If a shifter's lever is let fly, it must be stopped 2° past rest; drawn back slowly from rest, it must pass freely. This catch does that, 300,000 a year. Polar positions are about the lever's axle, anticlockwise from above. The catch swings on a 3.05 mm post at 21.5 mm and -13°, in a layer 3 mm high that it shares with the lever's 2 mm arm. The arm's rim has a radius of 15.3 mm from -56° to -38° at rest, then 17 mm up to 18.5°, where it ends in a corner. A push on the lever turns the arm clockwise, up to 55°; drawing it back turns the arm anticlockwise, up to 15°. The flying lever brings at most 0.24 J. A light spring presses on the catch's outer edge near -26° and swings the hook clear. A 4.2 mm screw head sits at 27.4 mm and -4°, and a 7 mm screw boss of the cover at 26.7 mm and 19°.

The catch is a rocker that the arm's rim sets. It takes blows and rubs on the rim, so it is 16MnCr5, fine-blanked 2.5 mm thick and case-hardened. That leaves 0.5 mm of play in the layer.

On one side of the post a pallet rests on the low part of the rim, at -38.5°. On the other side a hook stands at about 20°, with its tip at 17.4 mm radius, 0.4 mm outside the rim, so a slow backward stroke passes under it.

As soon as the lever is pushed, the high part lifts the pallet by 1.7 mm. The catch swings about 10°, and the hook moves about 2 mm inward, behind the rim's corner. A flying lever is home before the light spring has swung the catch's mass back, and the corner strikes the hook. That, and how hard it strikes, has to be tested.

The body is a curved bar, at most 25.5 mm from the axle, that bends round inside the screw head and the boss.

CAD program (CadQuery, mm):

```python
"""Rebound catch. The origin lies on the post's axis, at the catch's underside; the axes are parallel to those about the lever's axle."""

import math

import cadquery as cq

THICK_SHEET = 2.5
PIN_HOLE = 3.2
PAWL_BOSS = 3.6
CATCH_R = 21.5
CATCH_ANGLE = -13
CATCH = [(-38.5, 14.7, 0.5), (-33, 19.4, 1), (-13, 19, 0), (2, 19, 12), (20.5, 19.3, 0.6), (20.2, 17.4, 0.4), (29, 17.9, 0.6),
         (28, 20.5, 1.5), (17.5, 22.8, 5), (3, 24.3, 15), (-13, 25, 0), (-34, 25.5, 5), (-48, 21, 2)]  # (angle, r, radius) about the axle


def polar(r, angle, z=0):
    a = math.radians(angle)
    return cq.Vector(r * math.cos(a), r * math.sin(a), z)


CATCH_AT = polar(CATCH_R, CATCH_ANGLE)


def rounded(corners, thick):
    """The plate within corners (x, y, radius), from z = 0 up."""
    plate = cq.Workplane("XY").polyline([c[:2] for c in corners]).close().extrude(thick)
    for x, y, radius in corners:
        if radius > 0:
            plate = plate.edges(cq.selectors.NearestToPointSelector((x, y, thick / 2))).fillet(radius)
    return plate


t = THICK_SHEET
corners = [(polar(r, angle).x, polar(r, angle).y, radius) for angle, r, radius in CATCH]

result = (
    rounded(corners, t)
    .translate(-CATCH_AT)
    .union(cq.Workplane("XY").circle(PAWL_BOSS).extrude(t))
    .cut(cq.Workplane("XY").circle(PIN_HOLE / 2).extrude(t))
)
```
